The rear of two crossed levers in fishing pliers: jaw, hub and handle core. Datum: pivot axis Z, joint face z = 0, our hub on +z, jaw along +Y, jaws meeting at x = 0.

The front hub, 10.3 mm in radius and 5 mm thick, swings 47° on ours. Its stop lug, 1.5 mm high, travels from 30° (shut) to −17°. Its 0.1 mm blade lands at z = −3, y = 13.4 to 23.8, ±0.1 mm. Its crimp hollow has a 2 mm radius about (−0.3, 26.3). Its tooth grooves, 1.3 mm apart, start at y = 48.7.

We hold a 6.02 mm pivot post and half a coil spring, 14.2 mm outside and 5.8 mm high. A 12 mm thick grip covers the handle around (22, −63). Lure eyes of 1.0, 1.4 and 1.7 mm wire are bent here.

Worst load: 810 N at y = 49.2. Salt water; one hardening run; 50,000 a year.

The tip load decides the steel. About 45 mm out, the jaw is roughly 2.0 by 4.3 mm at a tooth root, and 810 N x 3.75 mm bends it to about 1,100 MPa. I drop forge it in 42CrMo4 with 5° of draft, mill it, harden it once to 55 HRC (yield about 1,650 MPa), then phosphate and lacquer it.

A 0.5 mm anvil still catches a blade 0.1 mm off centre. The cut lies 5.5 mm from the middle of the hub and twists the lever, so the jaw's root has a 2.5 mm throat and the shoulder a 1.5 mm foot radius.

The crimp tooth's 1.5 mm radius leaves 0.5 mm for the sleeve. My tooth grooves stand half a pitch off, so the rows mesh. Slots of 1.1, 1.5 and 1.8 mm in the back take the lure eyes. A 1.7 mm rebate clears the lug; its end is the open stop.

CAD program (FreeCAD, mm):

```python
"""Rear lever."""

import FreeCAD as App
import Part
from FreeCAD import Vector
from math import acos, asin, atan2, copysign, cos, degrees, hypot, radians, sin, sqrt, tan


def polar(radius, angle):
    return Vector(radius * cos(radians(angle)), radius * sin(radians(angle)), 0)


ORIGIN, UP = Vector(0, 0, 0), Vector(0, 0, 1)
OPEN = 47  # between the jaws at rest
HALF = 5  # half the head's thickness
DRAFT, LAND_STOCK, FLANK_STOCK = 5, 2.2, 1.6
HUB_R, HEEL_R, SHANK_ANGLE, SHANK_LENGTH = 10.3, 9, 35, 25
JAW_LENGTH, JAW_ROOT, TIP_WIDTH = 49.7, 8, 1.8
JAW_STOCK, JAW_CORNER = 2.2, (2, 2)  # stock on the closing face; the lap spares what lies ahead and left of the corner
TAPER_FROM, CREASE_AT = 24, 36.5  # the jaw thins gently to a crease, and then more quickly to its tip
CREASE_HALF, TIP_HALF = 4, 1.25
SHOULDER_R, SHOULDER_TOP_R = 10.5, 12.2  # step from the joint face up to the jaw
RAMP_FOOT, RAMP_TOP = 10.8, 14.7  # step from the joint face up to the shank
LAND_R = 10.5  # a raised land round the pivot
BEARING_R, LAND_DROP = 8.5, 0.1  # the hubs bear on its ground middle; its rim lies lower
LAND_TOP_R, RELIEF = 9.7, 0.6  # the land as forged, and the floor round it
PANEL_AT, PANEL, PANEL_R = (-4, 15.7), [(0, 0), (0, 26), (-7, 26), (-7, -3)], 1.2  # sunken along the back of each jaw
PANEL_HALF, PANEL_SLOPE, PANEL_WALL = 4.3, 3, 30
TANG = [(12.5, -34), (18.3, -55), (19, -69), (17, -85), (23.8, -85), (26, -68), (25.3, -54), (18.8, -28)]
TANG_HALF, TANG_THINS, TANG_R = 3, (-23, -30), 2.5
NOTCHES, NOTCH_WIDTH, NOTCH_DEPTH = (-62, -76), 4, 0.6  # across the tang, to key the grip
LOBE_ANGLE, FLANK_KNEE = 31, Vector(9.3, -1.8, 0)
FLANK_END, FLANK_RUN_OUT = Vector(13.6, -15, 0), 2  # inside the grip
LUG_ANGLE, LUG_WIDTH, LUG_HEIGHT, LUG_R = 150, 2.4, 1.5, 2
REBATE_FROM, REBATE_TO, REBATE_DEPTH = 180 - OPEN - LUG_ANGLE, 58, 1.7  # it also drains the spring groove and lets oil in
HORN_Y, NICK_D = 9.5, 3
NICK_AT = (-8.5, HORN_Y - NICK_D / 2)
SET_BACK = 0.3  # the faces between hub, cutter and teeth stand back from the closing plane
TEETH, TOOTH_PITCH, TOOTH_CREST, TOOTH_ROOT = 12, 1.3, 0.15, 0.45  # the teeth mesh with play, so that they never hold the cutter open: crests stand beyond the closing plane, roots behind it
GROOVES_FROM = 48.7
FIRST_GROOVE = GROOVES_FROM - TOOTH_PITCH / 2
LAST_GROOVE = FIRST_GROOVE - (TEETH - 1) * TOOTH_PITCH
TOE_IN = 0.01  # the ground tips meet first, and a light squeeze springs the jaws shut on the cutter
SHOT_AT, SHOT_R, SHOT_DEPTH = 31.2, 1.5, 1.1  # hollows that close split shot
CRIMP_AT, CRIMP_TOOTH_R = 26.3, 1.5
CUTTER_FROM, CUTTER_TO = 13.4, 23.8
EDGE_Z, BEVEL_ANGLE, EDGE_LAND = 3, 49, 0.5  # the front blade closes on the middle of a wider anvil
BEVEL_Z = EDGE_Z + EDGE_LAND / 2
HOLLOW_DEPTH, HOLLOW_R, HOLLOW_FILLET, HOLLOW_PAST = 0.5, 2, 1.5, 1  # behind the anvil
HOLLOW_Z = EDGE_Z - EDGE_LAND / 2 - HOLLOW_R + HOLLOW_FILLET - sqrt(HOLLOW_DEPTH * (2 * HOLLOW_FILLET - HOLLOW_DEPTH))
SLOTS, SLOT_R = [(25.1, 1.1, 1.6), (21.8, 1.5, 1.8), (18.2, 1.8, 2.1)], 0.5  # for tuning lures: place, width, depth
BACK_ANGLE = degrees(atan2(HEEL_R - TIP_WIDTH, JAW_LENGTH - JAW_ROOT))
FOOT_R = HOLLOW_FILLET  # at the foot of each shoulder, and at the rebate's end toward the jaw
FOOT_PATH = SHOULDER_R + FOOT_R - HOLLOW_R
FOOT_END = LUG_ANGLE - degrees(asin((LUG_WIDTH + HOLLOW_R) / FOOT_PATH))
THROAT_AT, THROAT_R = 11.5, 2.5  # the rear jaw's root, behind the front hub
SEAT_D = 9.5
SEAT_DEPTH = 1
BORE_D = 6
BORE_EDGE = 0.4
SEAT_Z = HALF - SEAT_DEPTH
WIRE_D = 1.2
COIL_R = 6.5
TURNS = 3.7
LEG = 5.5
GROOVE_WIDTH, GROOVE_DEPTH = 2, 3
LEG_ANGLE = 90 - 180 * (TURNS % 1)  # where the front leg leaves the coil, with the jaws open
LEG_TIP = (COIL_R + WIRE_D / 2, -LEG)  # bears on the outer wall of its channel
CHANNEL_ANGLE = LEG_ANGLE - OPEN / 2 + degrees(atan2(LEG_TIP[1], LEG_TIP[0]) + acos((COIL_R + GROOVE_WIDTH / 2) / hypot(*LEG_TIP)))


def prism(points, way):
    return Part.Face(Part.makePolygon(points + points[:1])).extrude(way)


def oblong(length, width, height):
    """Round-ended block along X, with the middle of its foot on the origin."""
    r = width / 2
    a = length / 2 - r
    outline = Part.Wire([
        Part.makeLine(Vector(-a, -r, 0), Vector(a, -r, 0)),
        Part.Arc(Vector(a, -r, 0), Vector(a + r, 0, 0), Vector(a, r, 0)).toShape(),
        Part.makeLine(Vector(a, r, 0), Vector(-a, r, 0)),
        Part.Arc(Vector(-a, r, 0), Vector(-a - r, 0, 0), Vector(-a, -r, 0)).toShape(),
    ])
    return Part.Face(outline).extrude(Vector(0, 0, height))


def drafted(corners, height, draft):
    """Block on anticlockwise corners (x, y, radius), whose walls lean inwards by the draft."""
    inset = height * tan(radians(draft))
    rise = Vector(0, 0, height)
    bends = []  # for each corner: foot and top of its first and last slant, and the cone between them
    for i, (x, y, radius) in enumerate(corners):
        x0, y0, _ = corners[i - 1]
        x1, y1, _ = corners[(i + 1) % len(corners)]
        a = Vector(x - x0, y - y0, 0).normalize()
        b = Vector(x1 - x, y1 - y, 0).normalize()
        left_a, left_b = Vector(-a.y, a.x, 0), Vector(-b.y, b.x, 0)
        mitre = (left_a + left_b) * (1 / (1 + a.dot(b)))
        if radius:
            turn = atan2(a.cross(b).z, a.dot(b))
            r = copysign(radius, turn)
            centre = Vector(x, y, 0) + mitre * r
            first = (centre - left_a * r, centre - left_a * (r - inset) + rise)
            last = (centre - left_b * r, centre - left_b * (r - inset) + rise)
            cone = Part.makeLine(*first).revolve(centre, Vector(0, 0, copysign(1, turn)), degrees(abs(turn)))
            bends.append((first, last, [cone]))
        else:
            slant = (Vector(x, y, 0), Vector(x, y, 0) + mitre * inset + rise)
            bends.append((slant, slant, []))

    walls = []
    for i, (_, (foot, top), cone) in enumerate(bends):
        next_foot, next_top = bends[(i + 1) % len(bends)][0]
        walls += cone
        walls.append(Part.Face(Part.makePolygon([foot, next_foot, next_top, top, foot])))
    edges = [edge for wall in walls for edge in wall.Edges]
    floor = Part.Face(Part.Wire([edge for edge in edges if edge.BoundBox.ZMax < height / 2]))
    roof = Part.Face(Part.Wire([edge for edge in edges if edge.BoundBox.ZMin > height / 2]))
    skin = Part.makeCompound(walls + [floor, roof])
    skin.sewShape()
    return Part.makeSolid(skin.Shells[0])


def uprights(shape):
    return [edge for edge in shape.Edges if edge.BoundBox.ZLength > 1]


def back_plane(y):
    """On the back of the jaw at y, with X pointing into the metal."""
    x = -HEEL_R + (y - JAW_ROOT) * tan(radians(BACK_ANGLE))
    return App.Placement(Vector(x, y, 0), App.Rotation(UP, -BACK_ANGLE))


def lap_room():
    """What the die leaves free for the other lever's hub: a ramp, a floor with a raised land, and the jaw's shoulder."""
    side = [(-RAMP_TOP, RELIEF), (RAMP_FOOT, RELIEF), (RAMP_TOP, -HALF), (RAMP_TOP, -2 * HALF), (-RAMP_TOP, -2 * HALF)]
    room = prism([Vector(x, 18, z) for x, z in side], Vector(0, -36, 0)).rotated(ORIGIN, UP, -SHANK_ANGLE)
    # the jaw keeps its full thickness
    x, y = JAW_CORNER
    jaw = drafted([(x - 30, y, 0), (x, y, 0), (x, y + 30, 0), (x - 30, y + 30, 0)], 3 * HALF, DRAFT)
    jaw = jaw.mirror(ORIGIN, UP).translated(Vector(0, 0, RELIEF))
    land = Part.makeCone(LAND_TOP_R, LAND_R, LAND_STOCK + RELIEF, Vector(0, 0, -LAND_STOCK))
    shoulder = Part.makeCone(SHOULDER_TOP_R, LAND_TOP_R, HALF - LAND_STOCK, Vector(0, 0, -HALF))
    return room.cut(jaw).cut(land).fuse(shoulder)


def forging():
    heel = polar(HEEL_R / cos(radians(SHANK_ANGLE / 2)), 180 + SHANK_ANGLE / 2)  # where back and shank would meet
    shank = polar(HEEL_R, 180 + SHANK_ANGLE) + polar(SHANK_LENGTH, SHANK_ANGLE - 90)
    lobe_r = HUB_R + FLANK_STOCK
    stock = Vector(FLANK_STOCK, 0, 0)
    flank_end, knee = FLANK_END + stock, FLANK_KNEE + stock
    outline = [
        (JAW_STOCK, lobe_r, 0),
        (JAW_STOCK / 2, JAW_LENGTH, 0),
        (-TIP_WIDTH, JAW_LENGTH, 0),
        (-HEEL_R, JAW_ROOT, 0),
        (heel.x, heel.y, HEEL_R),
        (shank.x, shank.y, TANG_R),
        *[(x, y, TANG_R) for x, y in TANG],
        (flank_end.x, flank_end.y, 0),
        (knee.x, knee.y, 0),
        (knee.x, lobe_r, 0),
    ]
    blank = drafted(outline, HALF + 1, DRAFT)
    blank = blank.fuse(blank.mirror(ORIGIN, UP))

    side = [(JAW_LENGTH + 1, TIP_HALF), (JAW_LENGTH, TIP_HALF), (CREASE_AT, CREASE_HALF), (TAPER_FROM, HALF), (TANG_THINS[0], HALF), (TANG_THINS[1], TANG_HALF)]
    for y in NOTCHES:
        side += [(y + NOTCH_WIDTH / 2, TANG_HALF), (y, TANG_HALF - NOTCH_DEPTH), (y - NOTCH_WIDTH / 2, TANG_HALF)]
    side.append((-90, TANG_HALF))
    side += [(y, -z) for y, z in reversed(side)]
    thickness = prism([Vector(-40, y, z) for y, z in side], Vector(80, 0, 0))

    panel = drafted([(x, y, PANEL_R) for x, y in PANEL], 2.5, -PANEL_WALL)
    upper = panel.rotated(ORIGIN, Vector(1, 0, 0), -PANEL_SLOPE).translated(Vector(*PANEL_AT, PANEL_HALF))
    lower = panel.mirror(ORIGIN, UP).rotated(ORIGIN, Vector(1, 0, 0), PANEL_SLOPE).translated(Vector(*PANEL_AT, -PANEL_HALF))
    return blank.common(thickness).cut(upper).cut(lower).cut(lap_room())


def jointed():
    """The forging with its joint, which is the same in both levers."""
    base = Vector(0, 0, -HALF)
    bearing = Part.makeCylinder(BEARING_R, HALF, base)

    # rim of the land, and the shoulder; the lug stays standing
    rim_depth = HALF + LAND_DROP
    lug = Part.makeBox(SHOULDER_R, LUG_WIDTH, rim_depth, Vector(COIL_R, -LUG_WIDTH, -HALF)).rotated(ORIGIN, UP, LUG_ANGLE)
    rim = Part.makeCylinder(SHOULDER_R, rim_depth, base).cut(lug)
    lug_root = max(uprights(rim), key=lambda edge: edge.CenterOfMass.y)
    rim = rim.makeFillet(LUG_R, [lug_root]).cut(Part.makeCylinder(BEARING_R, rim_depth, base))
    # run-out ahead of the stop face
    run_out = Part.makeBox(SHOULDER_R, 2 * LUG_R, rim_depth, Vector(COIL_R, 0, -HALF)).rotated(ORIGIN, UP, LUG_ANGLE)

    # the shoulder rises from the rim by a radius
    inner, outer = FOOT_PATH - HOLLOW_R, FOOT_PATH + HOLLOW_R
    middle = (REBATE_TO + FOOT_END) / 2
    start = polar(outer, REBATE_TO)
    outline = Part.Wire([
        Part.Arc(start, polar(outer, middle), polar(outer, FOOT_END)).toShape(),
        Part.Arc(polar(outer, FOOT_END), polar(FOOT_PATH, FOOT_END) + polar(HOLLOW_R, FOOT_END + 90), polar(inner, FOOT_END)).toShape(),
        Part.Arc(polar(inner, FOOT_END), polar(inner, middle), polar(inner, REBATE_TO)).toShape(),
        Part.Arc(polar(inner, REBATE_TO), polar(FOOT_PATH, REBATE_TO) + polar(HOLLOW_R, REBATE_TO - 90), start).toShape(),
    ])
    foot = Part.Face(outline).extrude(Vector(0, 0, rim_depth)).translated(base)
    foot = foot.makeFillet(FOOT_R, [edge for edge in foot.Edges if edge.BoundBox.ZMin > 0])

    # top of the lug, and the shoulder's end
    lug_top = Part.makeBox(SHOULDER_R, HORN_Y, HALF, Vector(-SHOULDER_R, 0, -LUG_HEIGHT - HALF))
    nick = oblong(3 * NICK_D, NICK_D, HALF).translated(Vector(NICK_AT[0] - NICK_D, NICK_AT[1], RELIEF - HALF))

    # for the other lever's lug
    rebate_base = Vector(0, 0, -REBATE_DEPTH)
    rebate = (
        prism([ORIGIN, polar(2 * HUB_R, REBATE_FROM), polar(2 * HUB_R, REBATE_TO)], Vector(0, 0, 2 * REBATE_DEPTH))
        .translated(rebate_base)
        .cut(Part.makeCylinder(COIL_R, 2 * REBATE_DEPTH, rebate_base))
    )
    rebate_top = [edge for edge in rebate.Edges if edge.BoundBox.ZMin > 0]
    rebate = rebate.makeFillet(FOOT_R, [max(rebate_top, key=lambda edge: edge.CenterOfMass.y)])

    # spring groove, and the channel for the spring's leg
    groove = Part.makeCylinder(COIL_R + GROOVE_WIDTH / 2, GROOVE_DEPTH).cut(Part.makeCylinder(COIL_R - GROOVE_WIDTH / 2, GROOVE_DEPTH))
    channel = (
        oblong(LEG + GROOVE_WIDTH, GROOVE_WIDTH, GROOVE_DEPTH)
        .rotated(ORIGIN, UP, 90)
        .translated(Vector(COIL_R, -LEG / 2, 0))
        .rotated(ORIGIN, UP, CHANNEL_ANGLE)
    )

    bore = Part.makeCylinder(BORE_D / 2, 2 * HALF, base)
    seat = Part.makeCylinder(SEAT_D / 2, SEAT_DEPTH, Vector(0, 0, SEAT_Z))
    bore_edge = Part.makeCone(BORE_D / 2, BORE_D / 2 + BORE_EDGE, BORE_EDGE, Vector(0, 0, SEAT_Z - BORE_EDGE))

    piece = forging()
    for tool in (bearing, rim, run_out, foot, lug_top, nick, rebate, groove, channel, bore, seat, bore_edge):
        piece = piece.cut(tool)
    return piece


def lever():
    """With flank, teeth and cutter."""
    root = polar(HUB_R, 75)  # inside the throat
    run_out = FLANK_END + (FLANK_END - FLANK_KNEE).normalize() * FLANK_RUN_OUT
    flank = run_out - FLANK_KNEE
    tooth_height = TOOTH_CREST + TOOTH_ROOT
    teeth = []
    for k in range(TEETH):
        y = LAST_GROOVE + k * TOOTH_PITCH
        teeth += [(TOOTH_CREST, y - tooth_height), (-TOOTH_ROOT, y), (TOOTH_CREST, y + tooth_height)]

    # flank, lobe and closing face
    closing_face = [
        (0, THROAT_AT), (0, CUTTER_TO), (-SET_BACK, CUTTER_TO),
        (-SET_BACK, LAST_GROOVE - TOOTH_ROOT + SET_BACK), *teeth[1:-1], (TOE_IN, FIRST_GROOVE + TOOTH_ROOT + TOE_IN),
        (TOE_IN, JAW_LENGTH + 1), (25, JAW_LENGTH + 1),
    ]
    lobe_end = polar(HUB_R, LOBE_ANGLE)
    outline = Part.makePolygon([
        root, *[Vector(x, y, 0) for x, y in closing_face],
        run_out + Vector(-flank.y, flank.x, 0), run_out, FLANK_KNEE, lobe_end,
    ])
    lobe = Part.Arc(lobe_end, polar(HUB_R, 50), root).toShape()
    base = Vector(0, 0, -HALF)
    crimp_tooth = Part.makeCylinder(CRIMP_TOOTH_R, 2 * HALF, Vector(-SET_BACK, CRIMP_AT, -HALF))
    waste = Part.Face(Part.Wire(outline.Edges + [lobe])).extrude(Vector(0, 0, 2 * HALF)).translated(base)
    flank_corners = [edge for edge in uprights(waste) if edge.BoundBox.YMax < 0]
    waste = waste.makeFillet(FLANK_RUN_OUT, flank_corners).cut(crimp_tooth)
    shot = Part.makeCylinder(SHOT_R, 2 * HALF, Vector(SHOT_R - SHOT_DEPTH, SHOT_AT, -HALF))
    throat = oblong(4 * THROAT_R, 2 * THROAT_R, 2 * HALF).translated(Vector(2 * THROAT_R - SET_BACK, THROAT_AT, -HALF))

    bevel = prism(
        [
            Vector(0, CUTTER_FROM, -BEVEL_Z),
            Vector(0, CUTTER_FROM, -HALF),
            Vector((BEVEL_Z - HALF) / tan(radians(BEVEL_ANGLE)), CUTTER_FROM, -HALF),
        ],
        Vector(0, CUTTER_TO - CUTTER_FROM, 0),
    )
    hollow = Part.makeBox(
        HOLLOW_R,
        CUTTER_TO - CUTTER_FROM + 2 * HOLLOW_PAST,
        3 * HALF,
        Vector(-HOLLOW_DEPTH, CUTTER_FROM - HOLLOW_PAST, -HOLLOW_Z - HOLLOW_R),
    )
    hollow = hollow.makeFillet(HOLLOW_R, [edge for edge in hollow.Edges if edge.BoundBox.XLength > 1])
    hollow = hollow.makeFillet(HOLLOW_FILLET, [edge for edge in hollow.Edges if edge.BoundBox.XMax < 0])
    return jointed().cut(waste).cut(shot).cut(throat).cut(bevel).cut(hollow)


piece = lever()
for y, width, depth in SLOTS:
    slot = Part.makeBox(2 * depth, width, 2 * HALF, Vector(-depth, -width / 2, -HALF))
    slot = slot.makeFillet(SLOT_R, uprights(slot))
    slot.Placement = back_plane(y)
    piece = piece.cut(slot)

result = piece.removeSplitter()
Part.show(result)
```
